A small pneumatic press seats contacts, and a second one drives rivets. In both, this block links the cylinder to the punch and runs on a vertical ball guide.

Take the press axis as datum, with z = 0 at the punch's seat.

- Punch: flange 36 x 32 mm, held from below by two M5 at x = ±12 that enter by 10.
- Cylinder: a floating coupling seats at z = 142, with an M10 x 1.25 stud 15 long on the axis.
- Guide carriage: its face is at x = 22. Four M3 on a 25 x 25 square about z = 95, with only 4 mm of thread in the carriage.
- Force: 628 N down, 754 N at the highest air pressure; stroke 30 mm.
- The guide should carry as little of that force as possible.

24 a year.

Coupling and punch share one axis, so the force runs straight down the block and the guide only keeps it from turning or tilting. The height follows from the seats: 142 mm.

The block is 36 mm wide, and 42 mm deep from the carriage face at x = 22 to x = -20, so the whole punch flange is backed. At the carriage screws, the weakest level, about 1,070 mm² are left. Even 754 N give only 0.7 N/mm² there, so aluminium is ample and keeps the moving weight low.

The carriage screws must cross the full depth. Their heads are sunk 25 mm from the front, which leaves 17 mm under them: an M3 x 20 then enters the carriage by 3 mm and can't bottom in its 4 mm thread.

The M10 thread is 21 mm deep and the M5 threads are 15 mm, both with room beyond their screws. It is milled from bar, with both end faces square to the guide face.

The part in FreeCAD (millimetres):

```python
"""Ram. Here z counts from the top of the machine's table: the punch's seat lies at z = 285 and the coupling's at z = 427."""

import FreeCAD as App
import Part
from FreeCAD import Vector

UP = Vector(0, 0, 1)
DOWN = Vector(0, 0, -1)
PX = Vector(1, 0, 0)
CLEARANCE = {3: 3.4, 4: 4.5, 5: 5.5, 6: 6.6, 8: 9, 10: 11, 12: 13.5}  # ISO 273
COUNTERBORE = {3: 6.5, 4: 8, 5: 10, 6: 11, 8: 15}


def grid(xs, ys, zs):
    """Every point of the given coordinates; each is one number or several."""
    xs, ys, zs = (v if isinstance(v, (tuple, list)) else (v,) for v in (xs, ys, zs))
    return [Vector(x, y, z) for x in xs for y in ys for z in zs]


def pair(half, middle=0):
    return (middle - half, middle + half)


def moved(points, x=0, y=0, z=0):
    return [p + Vector(x, y, z) for p in points]


GUIDE_15 = {"height": 16, "screws": (25, 25)}  # MGN15H
PRESS_CYL = {"shoulder": 7, "stud_l": 17}
COUPLING = {6: (14, 30, 10, 8), 8: (18, 33, 12, 10), 10: (22, 40, 15, 15)}  # diameter, length, depth of the rod's hole, stud
LINK = {m: COUPLING[m][1] - engaged for m, engaged in ((6, 8), (8, 9), (10, 11))}
PRESS_FACE = 38
PRESS_TOP = 460
PRESS_HEAD_T = 20
PRESS_CAR_Z = 380
RAM_X = (-20, PRESS_FACE - GUIDE_15["height"])
RAM_Z = (285, PRESS_TOP + PRESS_HEAD_T - PRESS_CYL["shoulder"] - PRESS_CYL["stud_l"] - LINK[10])
PUNCH_SCREWS = grid(pair(12), 0, 0)


def block(xs, ys, zs):
    """A box between two x, two y and two z."""
    return Part.makeBox(xs[1] - xs[0], ys[1] - ys[0], zs[1] - zs[0], Vector(xs[0], ys[0], zs[0]))


def holes(shape, points, way, d, depth):
    """Plain holes; a thread is drawn at its major diameter."""
    return shape.cut([Part.makeCylinder(d / 2, depth, p, way) for p in points])


def clear(shape, points, way, m, depth, sunk=0):
    """Clearance holes for screws of size m, counterbored if sunk."""
    shape = holes(shape, points, way, CLEARANCE[m], depth)
    if sunk:
        shape = holes(shape, points, way, COUNTERBORE[m], sunk)
    return shape


RAM_SCREWS, RAM_SEAT = grid(RAM_X[0], pair(GUIDE_15["screws"][1] / 2), pair(GUIDE_15["screws"][0] / 2, PRESS_CAR_Z)), 17

deep = RAM_X[1] - RAM_X[0]
part = block(RAM_X, pair(18), RAM_Z)
part = clear(part, RAM_SCREWS, PX, 3, deep, deep - RAM_SEAT)
part = holes(part, [Vector(0, 0, RAM_Z[1])], DOWN, 10, 21)
part = holes(part, moved(PUNCH_SCREWS, z=RAM_Z[0]), UP, 5, 15)

result = part
Part.show(result)
```
